A light canopy of 3 mm aluminium sheet swings over the head of a centrifuge subject. On each side it hangs on a hand knob, and a second screw limits the swing. The sheet is too thin to hold either, so it needs something stronger on its inner face.

- Pivot (datum): the knob's M10 stud, coming from outside through an 11 mm hole in the sheet. It reaches 13 mm past the sheet's inner face.
- Stop: an M8 screw, from inside, through a 9 mm hole 36 mm straight above.
- At full speed the canopy, about 6 kg, leans on the stops with some 450 N each; each pivot takes about 370 N the other way.
- The knob is turned often; nothing inside may need holding with a spanner.
- Number wanted: 8 a year.

In the 3 mm sheet an M10 thread would have two turns. A 12 mm plate gives it eight, and the M8 more than nine, enough for aluminium that is screwed often. It also uses nearly all of the stud's 13 mm, so the tip stands out only 1 mm inside.

I put both threads in one piece, so the 36 mm between pivot and stop is fixed by the part and not by how two nuts are placed. It is welded to the sheet's inner face, which means nothing has to be held while the knob turns.

The shape is a slot outline, 76 × 40 mm, concentric with the two holes. It leaves 15 mm of metal round the M10 and 16 mm round the M8. 6061-T6 is laser-cut, tumbled to take off sharp edges near the subject's head, then tapped.

The model, in build123d:

```python
"""Canopy boss, drawn lying flat: the pivot is at the origin, and +Y is up on the canopy, toward the stop."""

from build123d import *

UP = (0, 0, 1)
HIGH = (Align.CENTER, Align.CENTER, Align.MAX)
CANOPY_STOP = 36
CANOPY_BOSS = (40, 12)


def facing(points, way):
    return [Plane(Vector(p), z_dir=way).location for p in points]


def drill(points, d, depth, way=UP):
    """Plain holes, from a face that looks that way."""
    with Locations(*facing(points, way)):
        Cylinder(d / 2, depth, align=HIGH, mode=Mode.SUBTRACT)


with BuildPart() as boss:
    with BuildSketch():
        SlotCenterPoint((0, CANOPY_STOP / 2), (0, 0), CANOPY_BOSS[0])
    extrude(amount=-CANOPY_BOSS[1])
    drill([(0, 0)], 10, CANOPY_BOSS[1])
    drill([(0, CANOPY_STOP)], 8, CANOPY_BOSS[1])

result = boss.part
```
